Three heating zones surround a quartz tube in air at up to 1,200 °C. This part is the resistance heater for all three. Positions are from the heater's front face; 0° is up.

- Supply: 36, 48 and 36 V for about 3, 4 and 3 kW, at most 100 A each.
- Leads are welded on at 0°, at 61.5, 281.5, 578.5 and 798.5 mm. Each is 23 mm wide across the bore.
- Ceramic supports stand at 11° and every 60° from there. Their slots are 8 mm wide, from radius 94.75 to 106.25 mm, at 11 mm pitch along a left-hand helix.
- Ceramic wells of 6 mm diameter pass through at 0°, at 177, 430 and 683 mm, with 1 mm free on each side.
- The heater must be free to grow when hot and with age.
- 300 a year.

The lead positions and the pitch give 20, 27 and 20 turns. An end zone on a 98.5 mm mean radius holds 12.4 m of wire. For 3 kW at 36 V it needs 0.43 Ω, which at 1.51 µΩm hot calls for about 43 mm². A 7.5 mm wire has 44 mm² and fits the 8 mm slots.

FeCrAl is good to 1,400 °C, above what nickel-chromium stands. One unbroken length is wound left-handed on a mandrel, so the zones need no joints between them. Cold, the wire lies at the inner end of its slots, with 4 mm left for growth.

The plain gap between turns is 3.5 mm. At each well, five turns per side bow aside by 2.25 mm, falling in equal steps to 0.45 mm. This opens 8 mm and keeps 3.05 mm between the bowed turns. The bows end 9.5° from the top, so the wire is back on pitch at the 11° supports. Each end runs on 7.5° to lie under the full half-width of its lead.

The part in build123d (millimetres):

```python
"""Heating coil. Plain stretches in quarter turns, joined by the bows.
The origin is on the coil's axis at the first lead, 61.5 behind the heater's front face; y runs to the rear and z up."""

from math import cos, radians, sin
from build123d import *

WIRE, COIL_R, PITCH = 7.5, 98.5, 11
END_TURNS, CENTRE_TURNS = 20, 27  # 0.42 and 0.57 ohm hot, 1 W/cm2 of wire
SPREAD, SPREAD_TURNS, SPREAD_ARC = 2.25, 5, 9.5  # at the top the turns bow aside, and open 8 for each thermocouple guide
OVERRUN = 7.5  # degrees that each end runs on under its lead
PORT_TURNS = 23
TURNS = 2 * END_TURNS + CENTRE_TURNS
PORT_GAPS = [TURNS / 2 + i * PORT_TURNS for i in (-1, 0, 1)]  # in turns
BOWS = dict(sorted((round(gap + side * (i + 0.5)), side * SPREAD * (1 - i / SPREAD_TURNS))
                   for gap in PORT_GAPS for side in (-1, 1) for i in range(SPREAD_TURNS)))  # turn: how far aside


def polar(radius, angle):
    return radius * sin(radians(angle)), radius * cos(radians(angle))


def helix_point(wound):
    x, z = polar(COIL_R, -wound)
    return Vector(x, PITCH * wound / 360, z)


starts = [-OVERRUN, *[360 * turn + SPREAD_ARC for turn in BOWS]]
ends = [*[360 * turn - SPREAD_ARC for turn in BOWS], 360 * TURNS + OVERRUN]
with BuildPart() as coil:
    with BuildLine() as path:
        stretches = []
        for start, end in zip(starts, ends):
            quarters = round((end - start) / 90)
            step = (end - start) / quarters
            first = last = ThreePointArc(*[helix_point(start + i * step) for i in (0, 0.5, 1)])
            for i in range(2, quarters + 1):
                last = TangentArc(last @ 1, helix_point(start + i * step), tangent=last % 1)
            stretches.append((first, last))
        for (_, before), (after, _), (turn, aside) in zip(stretches, stretches[1:], BOWS.items()):
            Spline(before @ 1, helix_point(360 * turn) + (0, aside, 0), after @ 0, tangents=(before % 1, after % 0))
    with BuildSketch(Plane(first @ 0, z_dir=first % 0)):
        Circle(WIRE / 2)
    sweep(path=path.wire(), clean=False)

result = coil.part
```
